Two pairs of arms cross in a lift scissor. This shaft is the pivot at the crossing.

From its middle, on both sides:
- Inner arm from 36.5 to 46.5, outer arm from 48 to 58, both with lined bushes of 16 mm bore.
- The cheeks under the fork's top stand at 63, and come down past the shaft's ends when the lift is low.
- Each side passes 4.7 kN from one arm to the other in work, and 12.5 kN if the lift jams. It must not stay bent.
- It turns slowly through part of a turn, unlubricated, and has to come out for repair.

800 a year.

A jam decides the material. The arms' middles are 11.5 mm apart, so 12.5 kN bends the shaft with 144 N m. On a section modulus of 398 mm³ that is 361 MPa, and ordinary structural steel would stay bent. Bought hardened shafting does not, and its hard surface suits the lined bushes. In work the stress is about 136 MPa.

The diameter is 15.95, for a running fit in the 16 mm bushes. A retaining clip at each end keeps the shaft and comes off with a simple tool. The grooves are 12 mm in diameter and 1.35 wide, and begin at 58.6, which leaves the arms 0.6 mm of play. They lie outside the loaded length.

Beyond each groove only 1.5 mm remains. The shaft is 122.9 long and passes the cheeks with 1.5 mm at either end. It is cut, grooved and ground, with 0.5 mm chamfers to spare the bushes.

CAD program (CadQuery, mm):

```python
"""Centre shaft."""

import cadquery as cq

ARM_T = 10
PIN_D = 16
CLIP_D, CLIP_GROOVE, PIN_STUB = 12, 1.35, 1.5  # for retaining washers DIN 6799
RUN = 0.05
OUTER_U = 48


def grooved(r, z):
    """The corners of a clip's groove that begins at z."""
    return [(r, z), (CLIP_D / 2, z), (CLIP_D / 2, z + CLIP_GROOVE), (r, z + CLIP_GROOVE)]


PIN_R = (PIN_D - RUN) / 2


def shaft_section(first, second):
    """A shaft with a clip at each end; the clips' inner faces stand at these heights."""
    start, end = first - CLIP_GROOVE - PIN_STUB, second + CLIP_GROOVE + PIN_STUB
    return [
        (0, start),
        (PIN_R - 0.5, start),
        (PIN_R, start + 0.5),
        *grooved(PIN_R, first - CLIP_GROOVE),
        *grooved(PIN_R, second),
        (PIN_R, end - 0.5),
        (PIN_R - 0.5, end),
        (0, end),
    ]


CENTRE_CLIPS = (-OUTER_U - ARM_T - 0.6, OUTER_U + ARM_T + 0.6)

shaft = (
    cq.Workplane("XZ")
    .polyline(shaft_section(*CENTRE_CLIPS))
    .close()
    .revolve(360, (0, 0), (0, 1))
)

result = shaft
```
